Shielding gas must be led to the arc of a 400 A welding torch, and this part does it while spatter lands on it all day. It fits the torch neck's outer tube, which carries no current. From the 22 mm shoulder on that tube, an M20 x 1 male thread runs 12 mm forward. Inside, a ceramic ring of 18.4 mm outside diameter lies from 28 to 40 mm. The live contact tip is 8 mm thick and ends 90 mm ahead of the shoulder; the rim has to stand just past it. The torch works in corners between plates, and users take the part off by hand for cleaning. Each of 300 robots a year leaves with one, and spares follow.

I turn it from brass bar, which cuts fast, carries heat back to the neck and lets go of spatter fairly easily.

It is 92 mm long, so the rim shields the tip by 2 mm. The main bore is 19 mm, practically the core diameter of the M20 x 1 thread, so one drill serves both. It also leaves 0.3 mm round the ceramic ring, which keeps the nozzle centred away from live metal. The thread is 14 mm deep for a 12 mm male, so the nozzle always screws home on the shoulder.

Over the last 13 mm the bore narrows to 16 mm. That gathers the gas round the tip and still leaves a 4 mm gap, which spatter takes time to bridge.

Outside it is 24 mm, with a 2.5 mm wall, and it tapers to 20 mm over the last 16 mm to get into a corner. The rim keeps 2 mm of metal. There are no flats, since it is turned by hand.

The part in CadQuery (millimetres):

```python
"""Gas nozzle."""

import cadquery as cq

NOZZLE_D = 24
NOZZLE_LENGTH = 92
NOZZLE_THREAD = 20
NOZZLE_GRIP = 12
NOZZLE = [(NOZZLE_THREAD / 2, 0), (NOZZLE_D / 2 - 1, 0), (NOZZLE_D / 2, 1), (NOZZLE_D / 2, NOZZLE_LENGTH - 16), (10, NOZZLE_LENGTH), (8, NOZZLE_LENGTH), (8, NOZZLE_LENGTH - 13.1), (9.5, NOZZLE_LENGTH - 14),
          (9.5, NOZZLE_GRIP + 2), (NOZZLE_THREAD / 2, NOZZLE_GRIP + 2)]


result = cq.Workplane("XZ").polyline(NOZZLE).close().revolve(360, (0, 0), (0, 1))
```
